Thin sheet walls have to be screwed to the thick steel plates and rails that they meet at a right angle. Design the small part that makes this corner joint. Each cell uses 13, so we need 3,900 a year.

Take the plate's surface as datum. Your part stays on it for good, and the sheet lies flat against the part's outer face. An M5 button screw, 8 long, comes through the sheet 12 from the datum. Sheets are 1.5 or 2 thick and their holes are 7 across, to take up errors in the frames. The joint carries the sheet's own weight and the odd knock. Plates and rails are mild steel, in welded frames that are coated last. The screw must come out again for service.

At 3,900 a year the block should need one saw cut and one tapped hole. It is cut from 30 x 10 flat bar in S235, which welds readily to the plates.

The cut length of 24 becomes the height over the plate, so the M5 hole at 12 sits in the middle and the block can't be welded on upside down. The 30 width gives a seam of that length and leaves about 13 of steel on each side of the hole.

The thread goes right through the 10 mm thickness. That is two diameters, more than the 6 to 6.5 that the screw reaches, and a through hole is easier to tap and to clear of coating than a blind one.

The model, in CadQuery:

```python
"""Cleat."""

import cadquery as cq

CLEAT = (30, 10, 24)
M = 5  # the thread runs right through

result = (
    cq.Workplane("XY")
    .box(*CLEAT, centered=(True, True, False))
    .faces("<Y")
    .workplane(centerOption="CenterOfBoundBox")
    .hole(M)
)
```
